- Connects a thin motor lead to a battery contact inside a toy's cell holder.
- Datum: the centre of a 2.5 mm tubular rivet in the holder's end wall. The rivet clamps the tag against the wall, under a head of 4 to 4.5 mm; at one of the two places a battery spring's eye lies between.
- The floor is 7.1 mm below the datum. The lead, 1 mm over its insulation, leaves through a hole straight below, 1.1 mm in front of the wall.
- The lead is soldered on before riveting.
- A cell's shoulder can come within 2.1 mm of the wall.
- The next contact is 15 mm to the side.
- Up to 1.15 A; no pull on the lead beyond handling.
- Two per holder, so 100,000 a year.

Soldering decides the material: brass takes solder readily, conducts well and stamps cleanly. The tag is pierced and blanked from 0.3 mm strip, flat, so it takes little of the 2.1 mm in front of the wall.

A 5.8 mm ring with a 2.6 mm hole goes under the rivet. It is wider than the largest head, so the head or the spring's eye bears on metal all round.

A tail points down to the lead's exit and ends in a 1 mm eye, 4.5 mm below the rivet. That brings the joint out from under the head. The tail's end is 5.7 mm down and leaves 1.4 mm above the floor for the lead to turn into its hole. Straight flanks run from the ring to the 2.4 mm tip, so there is no narrow neck to bend.

The model, in CadQuery:

```python
"""Lead tag. Origin at the rivet's centre, on the wall's face; x points down to the floor, z away from the wall."""

from math import acos, cos, degrees, radians, sin
import cadquery as cq

EYELET_HOLE = 2.6
CONTACT_T = 0.3
TAG_D, TAG_W, TAG_L, TAG_HOLE = 5.8, 2.4, 4.5, 1
TAG_TANGENT = degrees(acos((TAG_D - TAG_W) / 2 / TAG_L))


def polar(r, angle):
    return r * cos(radians(angle)), r * sin(radians(angle))


(x0, y0), (x1, y1) = (polar(d / 2, TAG_TANGENT) for d in (TAG_D, TAG_W))

tag = (
    cq.Workplane("XY")
    .moveTo(x0, -y0)
    .lineTo(TAG_L + x1, -y1)
    .threePointArc((TAG_L + TAG_W / 2, 0), (TAG_L + x1, y1))
    .lineTo(x0, y0)
    .threePointArc((-TAG_D / 2, 0), (x0, -y0))
    .close()
    .moveTo(0, 0)
    .circle(EYELET_HOLE / 2)
    .moveTo(TAG_L, 0)
    .circle(TAG_HOLE / 2)
    .extrude(CONTACT_T)
)

result = tag
```
